- Links a fixed bracket to a hanging square tube with a welding torch at its lower end, and lets both be taken off together by hand.
- Datum: the bracket's upright face y = 0; the middle of its shelf x = 0; the shelf's top z = 0.
- The shelf is 13.8 wide and 16 high and stands out 28 toward -y, with an M6 thread at y = -20. A hand screw with a 22 mm collar and 28 of thread goes in from above.
- The tube is 16 square, centred at x = -19, y = -44, with its top at z = 16. The wall facing the shelf is 2 thick and has a notch 8 wide, open at the top and 24 long before its rounded end. A plug inside the tube takes two M5 screws, 6 and 18 below the top.
- The torch weighs 9 N and the hanging part of its hose 20 N. A knock of 20 N may come sideways, up to 373 below the tube's top.
- One per carriage, 300 a year.

A sideways knock is what matters: 20 N x 373 mm is 7.5 N m, trying to swing the tube about its screws. Friction would let it creep and the wire would miss its seam, so both joints are squared by shape.

Toward the tube a tenon 7.95 wide and 1.8 high fills the notch over the block's full 24 mm height. Its 0.05 of play lets the lower end move by under 0.8 mm either way from square, or 1.5 mm from stop to stop. Two M5 screws clamp through the block into the plug, with heads sunk 8 deep.

Underneath, a channel 14 wide and 8 deep sits astride the shelf, so one hand screw through a 6.6 hole is enough. The 16 mm above the shelf leaves that screw 12 of thread in the bracket.

The block is 22 wide, to seat the collar, and 52 long, ending flush with the tube's outer face. It is milled from 6061-T6 bar.

CAD program (build123d, mm):

```python
"""Drop block. Sits astride the bracket's shelf, and squares the drop bar by a tenon; its origin is on top, at the bracket."""

from build123d import *

CLEARANCE = {3: 3.4, 4: 4.5, 5: 5.5, 6: 6.6, 8: 9.0}
COUNTERBORE = {3: 6.0, 4: 7.5, 5: 9.0}
CORNER_R = 3.2
PLATE_T = 8
DROP_BAR = 16
DROP_OUT = 60
TENON_W = 8
TENON_H = 1.8
TENON_PLAY = 0.05
DROP_GRIP = 14
DROP_BLOCK_W, DROP_BLOCK_H, DROP_SCREWS = 22, 24, (6, 18)
SHELF_W = 14
SHELF_L = 28
SHELF_IN = 8
THUMB_OUT = 28
X = Vector(1, 0, 0)
Z = Vector(0, 0, 1)
STANDING = (Align.CENTER, Align.CENTER, Align.MIN)
CUT = Mode.SUBTRACT


def about(size, middle=0):
    return (middle - size / 2, middle + size / 2)


def aimed(point, way):
    return Plane(point, z_dir=way).location


def block(x, y, z, r=0, along=Axis.Z, mode=Mode.ADD):
    """A box between the given limits; r rounds its edges along one axis."""
    with BuildPart(mode=Mode.PRIVATE) as box:
        with Locations((min(x), min(y), min(z))):
            Box(*(abs(b - a) for a, b in (x, y, z)), align=Align.MIN)
        if r:
            fillet(box.edges().filter_by(along), r)
    add(box.part, mode=mode)


def boss(points, way, d, length, mode=Mode.ADD):
    with Locations(*[aimed(p, way) for p in points]):
        Cylinder(d / 2, length, align=STANDING, mode=mode)


def hole(points, way, d, depth, lead_in=0):
    boss(points, way, d, depth, CUT)
    if lead_in:
        with Locations(*[aimed(p, way) for p in points]):
            Cone(d / 2 + lead_in, d / 2, lead_in, align=STANDING, mode=CUT)


def counterbored(points, way, m, depth, sunk):
    hole(points, way, CLEARANCE[m], depth)
    hole(points, way, COUNTERBORE[m], sunk)


length, half = DROP_OUT - PLATE_T, DROP_BLOCK_W / 2
bar_y = DROP_BAR / 2 - length
with BuildPart() as drop:
    block(about(DROP_BLOCK_W), (-length, 0), (-DROP_BLOCK_H, 0))
    block((-half - TENON_H, -half), about(TENON_W - TENON_PLAY, bar_y), (-DROP_BLOCK_H, 0))
    block(about(SHELF_W), (-SHELF_L - 4, 4), (-DROP_BLOCK_H, SHELF_IN - DROP_BLOCK_H), CORNER_R, Axis.Z, CUT)
    hole([(0, PLATE_T - THUMB_OUT, 0)], -Z, CLEARANCE[6], DROP_BLOCK_H)
    counterbored([(half, bar_y, -z) for z in DROP_SCREWS], -X, 5, DROP_BLOCK_W + TENON_H, DROP_BLOCK_W - DROP_GRIP)

result = drop.part
```
